Back half of a drone camera's case; 10,000 a year. Datum: on the lens axis, level with the side screws; x sideways, y up, z forward, mm.
- Front shell: 20 wide, meets this part at z 0.2; beyond x ±3.6 and y ±5.3 it can give way up to z 2.1.
- Four M2 side screws at x ±10, y ±8, z 0 hold the camera and reach 2.5 in.
- Two M1.6 screws pass from behind at (±8.1, 0) into the front shell.
- The lower side screws are the pivot, 3.2 above a flat plate; the camera tilts up to 35° nose up.
- Sensor board: back face at z 2.4; 0.6 W leaves at (0, −3.2) through a 1 mm pad, 3 W/mK, to be squeezed 0.3.
- An 8 x 2.8 cable plug enters from behind at y 2.2. Its cover lies on a flat at z −4.6, with M1.6 x 3 screws at (0, 6) and (0, −3.2).

The shell must carry threads and lead heat away, so it is die cast in aluminium A380, then drilled, tapped and painted.

A seam straight across at z 0.2 would cut through the side screws' holes. The shell therefore steps forward to z 2.1 at its four corners, which leaves 1.1 mm of metal ahead of each M2 thread. The corners are solid inside, with threads 3.7 mm deep.

The back wall is 1.1 mm thick. A pillar rises from it to z 1.7 and squeezes the pad to 0.7 mm; with its top of about 18 mm², the rise is 0.6 x 0.0007 / (3 x 0.000018) = 8 K.

At 35 degrees the lower rear edge would strike the plate, so a 2.4 mm bevel takes it off and leaves about 0.5 mm. A window of 8.6 x 3.4 mm lets the plug through. A boss above it gives the upper cover screw its depth; the lower one bites in the pillar.

The part in build123d (millimetres):

```python
"""Camera rear shell."""

from functools import cache
from build123d import *

UP = (Align.CENTER, Align.CENTER, Align.MIN)
CUT = Mode.SUBTRACT
SIDES = (1, -1)
CORNERS = [(1, -1), (-1, -1), (-1, 1), (1, 1)]  # seen from behind: lower left, lower right, upper right, upper left
M2 = 2
M2_CORE = 1.6
M16, M16_CORE, M16_CLEAR = 1.6, 1.25, 1.8
CORE_DRAFT = 2
SENSOR_PAD = (7, 5, 1)
PAD_SQUEEZE = 0.3
CAM_PITCH = 16
CAM_W, CAM_H, CAM_L, CAM_BACK, CAM_SEAM, CAM_TIP = 20, 23.3, 25.55, -4.6, 0.2, 18
CAM_REAR = [(CAM_BACK, 9.94, 6.9, 7.3, 9.5, 9.7, 30), (CAM_SEAM, 10, 7, 7.3, 9.65, 10.1, 30)]
CAM_BODY = [CAM_REAR[1], (4.5, 9.96, 7, 7, 9.7, 10.65, 30), (9, 9.92, 6.8, 6.8, 9.75, 11.25, 20),
            (11, 9.9, 6.3, 6.5, 9.7, 11.55, 13), (13, 9.88, 6.17, 6.4, 9.73, CAM_H / 2, CAM_H / 2)]
CAM_HOOD = [CAM_BODY[-1], (CAM_TIP, 9.8, 5, 6, 9.22, 11, 11)]
EAR_X, EAR_Y, EAR_TOP, EAR_RAMP, EAR_H, EAR_BACK, EAR_END = 3.6, 5.3, 2.1, 1.3, 9.7, -1.8, 5
FACET_ZS, FACET_X, FACET_Y = (3.6, 8, 10.8), 8.1, 9.7  # the faceted shoulder ahead of each side screw
HEEL = 2.4  # lets the camera tilt clear of the plate
ROOM = (17.6, 16.4)
CAM_WALL = 1.1
SENSOR_Z = 2.4
CASE_SCREW_X = 8.1
CASE_BOSS_D = 3.4
CAM_LEAD_Y = 2.2
CAM_HEAT_Y = -3.2
LID_SCREW_Y = (6, -3.2)
SIDE_THREAD = 3.7


def at_z(z):
    return Plane.XY.offset(z)


def camera_section(z, half, side, shoulder_x, shoulder_y, crown, corner):
    with BuildSketch(at_z(z)) as outline:
        with BuildLine():
            for s in SIDES:
                Line((s * half, -s * side), (s * half, s * side))
                RadiusArc((s * half, s * side), (s * shoulder_x, s * shoulder_y), -corner)
                ThreePointArc((s * shoulder_x, s * shoulder_y), (0, s * crown), (-s * shoulder_x, s * shoulder_y))
                RadiusArc((-s * shoulder_x, s * shoulder_y), (-s * half, s * side), -corner)
        make_face()
    return outline.sketch


@cache
def camera_ears():
    """The four corners in which the seam steps forward round the side screws."""
    with BuildPart() as ears:
        for sx, sy in CORNERS:
            for z, inset in ((CAM_SEAM, 0), (EAR_TOP, EAR_RAMP)):
                with BuildSketch(at_z(z)):
                    with Locations((sx * (EAR_X + inset + CAM_W / 2), sy * (EAR_Y + inset + CAM_W / 2))):
                        Rectangle(CAM_W, CAM_W)
            loft()
    return ears.part


@cache
def camera_skin():
    with BuildPart() as skin:
        for rows in (CAM_REAR, CAM_BODY, CAM_HOOD):
            loft([camera_section(*row) for row in rows])
        # Square corners for the side screws, which run out into the body
        for sx, sy in CORNERS:
            for z, reach, top in ((EAR_BACK, CAM_W / 2 - 0.01, EAR_H - 0.05), (EAR_TOP, CAM_W / 2 + 0.03, EAR_H), (EAR_END, 8.2, 8.2)):
                with BuildSketch(at_z(z)):
                    Polygon((sx * EAR_END, sy * EAR_END), (sx * reach, sy * (EAR_Y + 1)), (sx * reach, sy * (top - 0.4)),
                            (sx * (reach - 0.4), sy * top), (sx * (EAR_END + 1.5), sy * top), align=None)
            loft(ruled=True)
            for z, sink in zip(FACET_ZS, (0, 0.15, 1.3)):
                with BuildSketch(at_z(z)):
                    flank, top = CAM_W / 2 - 0.1 - sink / 2, FACET_Y - sink / 2
                    Polygon(*[(sx * x, sy * y) for x, y in ((EAR_END, EAR_END), (flank, EAR_END + 1), (flank - 0.1, FACET_X - 0.4 - sink),
                                                            (FACET_X - sink, top), (EAR_END + 0.5, top))], align=None)
            loft(ruled=True)
    return skin.part


CAM_FLOOR = CAM_BACK + CAM_WALL
HEAT_TOP = SENSOR_Z - SENSOR_PAD[2] + PAD_SQUEEZE


@cache
def rear_room():
    with BuildPart() as room:
        with BuildSketch(at_z(CAM_SEAM)) as plan:
            Rectangle(ROOM[0], 2 * EAR_Y - 0.4)
            Rectangle(2 * EAR_X - 0.4, ROOM[1] - 1.6)
            with GridLocations(2 * CASE_SCREW_X + 2, 0, 2, 1):
                SlotOverall(CASE_BOSS_D + 2, CASE_BOSS_D, mode=CUT)
            fillet(plan.vertices().filter_by(lambda v: abs(v.Y) > 1), 0.6)
        extrude(amount=CAM_FLOOR - CAM_SEAM, taper=CORE_DRAFT)
    return room.part


def plug_window():
    with BuildPart() as window:
        with BuildSketch(at_z(CAM_FLOOR)):
            with Locations((0, CAM_LEAD_Y)):
                RectangleRounded(8.6, 3.4, 1)
        extrude(amount=-CAM_WALL, taper=CORE_DRAFT)
    return window.part


@cache
def rear_casting():
    with BuildPart() as front_part:
        with Locations((0, 0, CAM_SEAM)):
            Box(2 * CAM_H, 2 * CAM_H, CAM_L, align=UP)
        add(camera_ears(), mode=CUT)
    bottom = -CAM_REAR[0][5]
    with BuildPart() as shell:
        add(camera_skin())
        add(front_part.part, mode=CUT)
        add(rear_room(), mode=CUT)
        with BuildSketch(Plane.YZ):
            Polygon((bottom + HEEL, CAM_BACK), (bottom - 1, CAM_BACK + HEEL + 1), (bottom - 1, CAM_BACK), align=None)
        extrude(amount=CAM_W, both=True, mode=CUT)
        with BuildSketch(at_z(CAM_FLOOR)):  # draws heat from the back of the sensor
            with Locations((0, CAM_HEAT_Y)):
                RectangleRounded(5.6, 4, 1.2)
        extrude(amount=HEAT_TOP - CAM_FLOOR, taper=CORE_DRAFT)
        with Locations((0, LID_SCREW_Y[0] + 0.3, CAM_FLOOR)):
            Cone(2, 1.85, CAM_SEAM - CAM_FLOOR, align=UP)
        add(plug_window(), mode=CUT)
    return shell.part


def side_screw_planes(x=CAM_W / 2):
    return [Plane((sx * x, sy * CAM_PITCH / 2, 0), z_dir=(sx, 0, 0)) for sx, sy in CORNERS]


LID_THREAD = 2.9

with BuildPart() as shell:
    add(rear_casting())
    with Locations(*side_screw_planes()):
        Hole(M2 / 2, SIDE_THREAD)
        Hole(M2_CORE / 2, SIDE_THREAD + 0.7)
    with GridLocations(2 * CASE_SCREW_X, 0, 2, 1):
        Hole(M16_CLEAR / 2)
    with Locations(*[(0, y, CAM_BACK) for y in LID_SCREW_Y]):
        Cylinder(M16 / 2, LID_THREAD, align=UP, mode=CUT)
        Cylinder(M16_CORE / 2, LID_THREAD + 0.7, align=UP, mode=CUT)

result = shell.part
```
